We need the part that fixes a pipette's zero, 20,000 a year. It slides in a 12 mm cylinder, sprung up against a downward-facing seat, 12.5 to 13.9 mm across. Heights are from that seat.

- Damper piston, 11.7 mm across, of magnetic steel: comes down on this part at +7.6 mm. That is zero.
- Blow-out spring, 13.2 mm outside and 11.8 mm inside: pushes up with 3.7 N at 8 mm length. It stands on the magnet holder's foot, at −9 mm.
- Magnet holder: its 7.94 mm body and 8 mm lip seal slide inside.
- Cup seal, 9 × 12 × 2 mm: seals this part to the cylinder.

Pressed harder, the plunger drives this part down 3 mm until it lands on the foot. The damper piston must then stand 0.05 mm above the holder's pole rim, which is 13.55 mm above the foot. Thumb push: 30 N.

Two lengths matter: 7.6 mm from flange to upper rim sets zero, and 13.6 mm overall sets the magnet's gap, 13.6 − 13.55 = 0.05 mm. Turning holds both, and the rim and flange are cut in one set-up.

The material is brass. The part surrounds the magnet and touches the steel that it attracts, so a magnetic sleeve would carry flux round the gap and upset the pull.

The spring holds the 13.6 mm flange against the seat. Below it, an 11.2 mm skirt centres the spring and ends 6 mm below the seat, which leaves the 3 mm of travel to the foot.

The upper body is 11.8 mm across, 0.1 mm clear of the cylinder all round, with a 2.3 mm groove for the cup seal. Between the 9 mm groove and the 8 mm bore the wall is only 0.5 mm. At 30 N that section carries 30 / (π/4 × (9² − 8²)) = 2.2 MPa.

CAD program (CadQuery, mm):

```python
"""Stop member, upright on the cylinder's axis. The seat, from which the brief measures heights, is at z = 12.4."""

import cadquery as cq

BLOWOUT = 3
CYLINDER_END = 2.6
HOME_SEAT = 12.4
HOME = 20
LAND = 1.5
GROOVE_D = 9
GROOVE_W = 2.3
STOP_D, SKIRT_D, FLANGE_D, FLANGE_H, STOP_BORE = 11.8, 11.2, 13.6, 1, 8
FOOT_H = 0.8
STOP_Z = CYLINDER_END + FOOT_H + BLOWOUT


def turned(*profile):
    """Revolves an outline of (radius, z) about Z."""
    return cq.Workplane("XZ").polyline(profile).close().revolve(360, (0, 0), (0, 1))


r, root, bore, under, groove = STOP_D / 2, GROOVE_D / 2, STOP_BORE / 2, HOME_SEAT - FLANGE_H, HOME - LAND
# the blow-out spring holds its flange on the frame's home seat
member = turned(
    (bore + 0.2, STOP_Z), (SKIRT_D / 2, STOP_Z), (SKIRT_D / 2, under), (FLANGE_D / 2, under), (FLANGE_D / 2, HOME_SEAT), (r, HOME_SEAT),
    (r, groove - GROOVE_W), (root, groove - GROOVE_W), (root, groove), (r, groove), (r, HOME), (bore, HOME), (bore, STOP_Z + 0.35),
)

result = member
```
